Rotor shaft of a servo motor. Positions are from the flange face, plus toward the reducer.

- Reducer hub: DIN 5480 W24 x 0.6 x 38, 25 long, ending at +42
- Seal lip on diameter 28, between +2.5 and -4.5
- Bearing bore 30: -9.5 to -25.5; abutment at least 35.6
- Rotor core with end plates, bore 36: -27 to -93; key 10 x 8 x 50
- Brake hub, bore 30: -119.2 to -144.2; key 8 x 7 x 20
- Shims and spacer, then bearing bore 25: -171 to -186; nut M25 x 1.5, 8.2 high, clamps all these with 15 kN
- Resolver, bore 17: -196 to -216, with a nose 4 wide; lock washer MB2, 1 thick, with its tab in the nose's keyway; nut M15 x 1
- Tail: 12 mm hexagon for a hand tool, ending at -229

Loads: 44 N m, and 700 N across the spline at +29.5. Speed 3,300 rpm. 5,000 a year.

Everything but the keys threads on from one end or the other, so the diameters fall both ways, but for a neck behind the spline, from a single collar of 41 mm, which stops the rotor core at -93. The shaft is turned between centres from 42CrMo4. This steel can be induction-hardened at the drive end, for the spline and the seal's track.

The thinnest loaded section is the 20 mm neck behind the spline. With 16.5 N m of bending and 44 N m of torque it sees about 53 MPa, so there is ample reserve for the step beside it.

The brake hub bears on the step from 36 to 30 mm. Less the hub's keyway, that ring is about 220 mm², and under 15 kN it carries 68 MPa.

The seats are ground, and small grooves at their shoulders let the wheel run out. The front bearing and the brake hub sit tight on k5. The rear ring is clamped, so j5 is enough and the rotor can be drawn out of it. All three keyways lie in line, so they can be milled in one setting.

The model, in CadQuery:

```python
"""Shaft."""

import math
import cadquery as cq


def polar(radius, angle):
    return radius * math.cos(math.radians(angle)), radius * math.sin(math.radians(angle))


SHIELD_L = 30
STACK = 60
REAR_Z = -SHIELD_L - STACK
LEAD_IN = 0.5
FRONT_BORE = 30
FRONT_W = 16
FRONT_Z = -25.5
SEAL_D = 28
SEAT_GRIP = 0.01
ABUTMENT_D = 35.6
WALL_Z = -80
BACK_BORE = 25
BACK_W = 15
RETAINER_NOSE = 1
BACK_Z = WALL_Z - RETAINER_NOSE - BACK_W
CORE_BORE = 36
END_PLATE_T = 3
CORE_KEY, CORE_KEYWAY = (10, 8, 50), 5  # DIN 6885, and its depth in the shaft
BRAKE_KEY, BRAKE_KEYWAY = (8, 7, 20), 4
BRAKE_L = 38
ARMATURE_T, BRAKE_GAP, BRAKE_SPRING_T = 6, 0.3, 0.8  # the brake's parts and gap that, with its pole face, place the hub
BRAKE_HUB_BORE, BRAKE_HUB_L, BRAKE_HUB_T = 30, 25, 5.7
POLE_FACE_Z = REAR_Z + WALL_Z + BRAKE_L
BRAKE_HUB_Z = POLE_FACE_Z + ARMATURE_T + BRAKE_GAP + BRAKE_SPRING_T + BRAKE_HUB_T
RESOLVER_Z = -107
RESOLVER_BORE = 17
RESOLVER_ROTOR_L = 20
TIP_Z, SPLINE_L, SPLINE_D = 42, 25, 23.88  # DIN 5480 W24 x 0.6 x 38 x 8f
SPLINE_TEETH, SPLINE_MODULE, SPLINE_ANGLE, SPLINE_SHIFT = 38, 0.6, 30, 0.45
SPLINE_THIN, SPLINE_FORM_D = 0.04, 22.7  # the fit comes off the teeth, whose flanks bear from this diameter up
SPLINE_ROOT_D, SPLINE_ROOT_W = 21.7, 0.25  # below the flanks the gaps are as deep as a gear hob cuts
NECK_D, TRACK_Z = 20, 6
COLLAR_D, COLLAR_L = 41, 6
CORE_END = REAR_Z - END_PLATE_T
HUB_SEAT_Z = BRAKE_HUB_Z - BRAKE_HUB_L + 1
NUT_Z = REAR_Z + BACK_Z
TAIL_Z = REAR_Z + RESOLVER_Z + 1
TAIL_NUT_Z = TAIL_Z - RESOLVER_ROTOR_L
TAIL_THREAD_D = 15
HEX_Z, HEX_FLATS, END_Z = -223, 12, -229  # for turning the axis by hand
RELIEF_W, RELIEF_DEPTH = 2, 0.3
MB2 = (TAIL_THREAD_D, 21, 28, 1, 11, 4, 5.8)
CENTRE_D = 5


def revolved(*points):
    """A section through (r, z), revolved about z."""
    return cq.Workplane("XZ").polyline(points).close().revolve(360, (0, 0, 0), (0, 1, 0))


def shaft_profile(stock=0):
    """(r, z) from tip to tail; stock is left on the seats that are ground."""
    spline, neck, collar, core = SPLINE_D / 2, NECK_D / 2, COLLAR_D / 2, CORE_BORE / 2
    track, front, seat = SEAL_D / 2 + stock, (FRONT_BORE + SEAT_GRIP) / 2 + stock, core + stock
    hub, back, tail = (BRAKE_HUB_BORE + SEAT_GRIP) / 2 + stock, BACK_BORE / 2 + stock, (RESOLVER_BORE - 0.02) / 2
    nut, tail_nut, hexagon, c = BACK_BORE / 2, TAIL_THREAD_D / 2, 7, LEAD_IN
    return [(spline - 1.5, TIP_Z), (spline, TIP_Z - 1.5), (spline, TIP_Z - SPLINE_L + 1), (neck, TIP_Z - SPLINE_L - 3), (neck, TRACK_Z),
            (track - 1.35, TRACK_Z), (track, TRACK_Z - 3.5), (track, FRONT_Z + FRONT_W + 1.5), (front - c, FRONT_Z + FRONT_W + 1.5), (front, FRONT_Z + FRONT_W + 1), (front, FRONT_Z),
            (ABUTMENT_D / 2 + stock, FRONT_Z), (seat, FRONT_Z - 1.5), (seat, CORE_END), (collar - c, CORE_END), (collar, CORE_END - c),
            (collar, CORE_END - COLLAR_L + c), (collar - c, CORE_END - COLLAR_L), (core, CORE_END - COLLAR_L), (core, BRAKE_HUB_Z + 0.2), (core - 0.2, BRAKE_HUB_Z),
            (hub, BRAKE_HUB_Z), (hub, HUB_SEAT_Z + c), (hub - c, HUB_SEAT_Z), (back, HUB_SEAT_Z), (back, NUT_Z + 0.5), (nut, NUT_Z - 1), (nut, TAIL_Z + 1), (nut - 1, TAIL_Z),
            (tail, TAIL_Z), (tail, TAIL_NUT_Z), (tail_nut, TAIL_NUT_Z), (tail_nut, HEX_Z + c), (hexagon, HEX_Z), (hexagon, END_Z + 1), (hexagon - 1, END_Z)]


SHAFT_GROOVES = [(FRONT_Z + RELIEF_W, RELIEF_W, FRONT_BORE - 2 * RELIEF_DEPTH), (CORE_END + 1, 1, CORE_BORE - 2 * RELIEF_DEPTH),
                 (BRAKE_HUB_Z, RELIEF_W, BRAKE_HUB_BORE - 2 * RELIEF_DEPTH), (HUB_SEAT_Z, 1, BACK_BORE - 2 * RELIEF_DEPTH),
                 (NUT_Z + 1, 2.5, BACK_BORE - 2.2), (TAIL_NUT_Z + 1, 1.6, TAIL_THREAD_D - 1.5)]
SHAFT_KEYWAYS = [(-SHIELD_L - STACK / 2, CORE_KEY[0], CORE_KEY[2], CORE_BORE / 2 - CORE_KEYWAY),
                 (BRAKE_HUB_Z - BRAKE_HUB_L / 2, BRAKE_KEY[0], BRAKE_KEY[2], BRAKE_HUB_BORE / 2 - BRAKE_KEYWAY),
                 (TAIL_NUT_Z - 5, MB2[-2], 21, MB2[-1])]


def spline_gap():
    """One involute gap, about the x axis."""
    pitch, angle, involute = SPLINE_MODULE * SPLINE_TEETH / 2, math.radians(SPLINE_ANGLE), lambda a: math.tan(a) - a
    at_pitch = (math.pi / 2 - 2 * SPLINE_SHIFT * math.tan(angle) + SPLINE_THIN / SPLINE_MODULE) / SPLINE_TEETH
    radii = [(SPLINE_FORM_D + (SPLINE_D + 0.2 - SPLINE_FORM_D) * k / 2) / 2 for k in range(3)]
    flank = [polar(r, math.degrees(at_pitch - involute(angle) + involute(math.acos(pitch * math.cos(angle) / r)))) for r in radii]
    other = [(x, -y) for x, y in flank]
    root = (SPLINE_ROOT_D / 2, SPLINE_ROOT_W / 2)
    return (
        cq.Workplane("XY", origin=(0, 0, TIP_Z))
        .moveTo(*root)
        .lineTo(*flank[0])
        .threePointArc(flank[1], flank[2])
        .lineTo(*other[2])
        .threePointArc(other[1], other[0])
        .lineTo(root[0], -root[1])
        .close()
        .extrude(-SPLINE_L - 3)
    )


centre = CENTRE_D / 2 / math.tan(math.radians(30))
shaft = revolved((0, TIP_Z - centre), (CENTRE_D / 2, TIP_Z), *shaft_profile(), (CENTRE_D / 2, END_Z), (0, END_Z + centre))

for z, wide, d in SHAFT_GROOVES:
    shaft = shaft.cut(revolved((d / 2, z), (COLLAR_D, z), (COLLAR_D, z - wide), (d / 2, z - wide)))

for z, wide, long, floor in SHAFT_KEYWAYS:
    shaft = shaft.cut(cq.Workplane("YZ", origin=(floor, 0, z)).slot2D(long, wide, 90).extrude(COLLAR_D))

around_hex = (
    cq.Workplane(cq.Plane(origin=(0, 0, HEX_Z), xDir=(0, 1, 0), normal=(0, 0, 1)))
    .circle(COLLAR_D)
    .polygon(6, HEX_FLATS / math.cos(math.radians(30)))
    .extrude(END_Z - HEX_Z)
)
shaft = shaft.cut(around_hex)

gap = spline_gap().val()
gaps = (
    cq.Workplane("XY")
    .polarArray(0, 180 / SPLINE_TEETH, 360, SPLINE_TEETH)
    .eachpoint(lambda loc: gap.moved(loc))
)
shaft = shaft.cut(gaps)

result = shaft
```
